- Four of these carry a drone's autopilot and keep rotor vibration from its motion sensors.
- The autopilot is a flat-bottomed case, 82 x 50 mm, 36 g. There are no screw holes in it.
- It sits over a flat deck that has a 44 x 34 mm window in the middle, the 34 mm running along the case's length.
- Measured from the case's centre, the supports are centred 14 mm to each side and 29 mm fore and aft.
- Hard landings reach 3 g.
- The case must come off for replacement.
- 80 a year, outdoor use in dry weather.

With no screws allowed, a self-adhesive foam pad does three jobs at once: it supports the case, isolates it from fast vibration and holds it, and it peels off for a change.

Each pad is 8 x 8 mm and 12 mm thick, of soft open-cell polyurethane foam, 0.05 MPa at most. Between the window's edge, at 17 mm, and the end of the case, at 41 mm, there are 24 mm of deck, so the pad lies fully on both surfaces. The four give about 240 mm² together. At 3 g the case presses with 1.1 N, about 4.5 kPa, which squeezes such foam to about half its height for a moment but does not crush it flat.

The case stands 12 mm over the deck. The designer of the wiring is asked for leads 10 mm longer than a 3 mm pad would need, in loose loops, because taut leads would carry the shake past the foam.

The corners have a 2 mm radius, because square corners of a taped pad start to peel first. The pads are laser-cut from sheet, which needs no die for 80 pieces. 
The pads are small, tall and soft to keep out vibration at rotor speed. Four pads of 15 x 15 x 3 mm in a foam of about 0.1 MPa would make a spring of 0.1 x 890 / 3 = 30 N/mm, on which 36 g resonates at about 145 Hz. A spring removes only what is faster than 1.4 times its resonance, there about 200 Hz, and the rotors turn at 8,200 rpm at most, which is 137 Hz. In hover they turn at about 50 Hz: each carries 6.1 N of the 2.5 kg drone, on a 15-inch propeller with a thrust coefficient of about 0.1.

These four make 0.05 x 240 / 12 = 1 N/mm, on which the case resonates at about 27 Hz, so they remove what is faster than about 38 Hz. Of the shake at rotor speed, about 40% still comes through in hover and 4% at 137 Hz. It grows only near 27 Hz, as the rotors start or idle. A foam of 0.1 MPa would resonate at 38 Hz and make the shake in hover grow, so each sheet is checked: four pads under 50 g must sink by about 0.5 mm, where a foam of 0.1 MPa sinks by half that. The weight must not be greater: 100 g presses almost as hard as the 3 g landing, under which the foam's cells buckle and its sinking no longer shows its stiffness.
 Before the flights, the propellers must be balanced and a notch filter at rotor speed set in the autopilot. How much vibration still reaches the sensors has to be measured in flight. Sideways the pads are softer, and the case sways at roughly 12 Hz; the same flight has to show that the autopilot's control does not stir this up.

The part in build123d (millimetres):

```python
"""Damper. The origin is the middle of the pad's underside, not the case's centre."""

from build123d import *

def corners(x, y):
    """Four places, mirrored about both axes, anticlockwise from (x, -y)."""
    return [(x, -y), (x, y), (-x, y), (-x, -y)]


DAMPER_SIZE = (8, 8, 12)  # in foam of 0.05 MPa at most, four let the case resonate at 27 Hz, below the rotors' 50 Hz in hover


def rounded_polygon(points, radius):
    with BuildSketch(mode=Mode.PRIVATE) as sketch:
        with BuildLine():
            Polyline(*points, close=True)
        make_face()
        fillet(sketch.vertices(), radius)
    face = sketch.sketch.face()
    return face if face.normal_at().Z > 0 else -face


with BuildPart() as damper:
    extrude(rounded_polygon(corners(DAMPER_SIZE[0] / 2, DAMPER_SIZE[1] / 2), 2), DAMPER_SIZE[2])

result = damper.part
```
